Each arm of our drone ends in a white position lamp, which must be seen from ahead and from both sides. You design its clear cover; 800 a year.

The arm's end face has a round recess, 27 mm across and 8 mm deep. On its floor lies the lamp board, 26 mm across and 1.6 thick, with three small LEDs near its middle; keep a 22 mm circle free over them. The underside of the arm is flat, 15 mm below the recess's centre, and nothing may hang lower. The cover is set in silicone, so that the operator can peel it out and change the board.

Rain, spray chemicals, sun, and knocks in the truck.

To be seen from the side, the lens has to stand out of the arm, so it is a clear cup that projects 12 mm. That alone is not enough. The LEDs lie about 6.4 mm below the arm's end, and the recess's edge, 13.5 mm from its centre, stops their direct light at about 65° from the arm's axis. Polished all over, the lens would look almost dark from straight abeam. So the bore and its flat end are sanded matt, with 320 grit: they scatter the light, and the cup glows to both sides. Acrylic bears the sun without yellowing. At 800 a year it is turned from rod and polished on the outside only; a mould is not needed.

A spigot of 26.9 mm enters the recess. It is 6.4 mm long, which is the depth left above the board, so the lens also keeps the board on its floor. A collar of 30 mm rests on the arm's end and covers the joint. It is as large as the flat underside allows.

The bore is 22 mm and stops 3 mm short of the front. The side wall is 4 mm thick outside the arm, for knocks. A 4 mm bevel round the front takes off the edge that would chip first, and still leaves 2.1 mm of wall.

The model, in build123d, gives the shape, and a comment in it calls for the finish:

```python
"""Lamp lens."""

from build123d import *

POD_END = 56
LAMP_D = 27
BOARD_T = 1.6
LAMP_FLOOR = 48
LENS_D = 30
LENS_H = 12
LENS_SKIRT = POD_END - LAMP_FLOOR - BOARD_T
LENS_OUT = [(LAMP_D / 2 - 0.55, -LENS_SKIRT), (LAMP_D / 2 - 0.05, 0.5 - LENS_SKIRT), (LAMP_D / 2 - 0.05, 0),
            (LENS_D / 2, 0), (LENS_D / 2, LENS_H - 4), (LENS_D / 2 - 4, LENS_H)]
LENS_BORE, LENS_ROOM = 22, LENS_H - 3


def half_section(outside, inside=None, plane=Plane.XZ):
    """The face that a turned piece is revolved from."""
    inside = inside or [(0, outside[0][1]), (0, outside[-1][1])]
    with BuildSketch(plane) as section:
        Polygon(*outside, *inside[::-1], align=None)
    return section.sketch


# The bore and its flat end are sanded matt with 320 grit, to scatter light to the sides; the outside is polished.
LENS_IN = [(LENS_BORE / 2, -LENS_SKIRT), (LENS_BORE / 2, LENS_ROOM), (0, LENS_ROOM), (0, LENS_H)]

with BuildPart() as lens:
    revolve(half_section(LENS_OUT, LENS_IN), Axis.Z)

result = lens.part
```
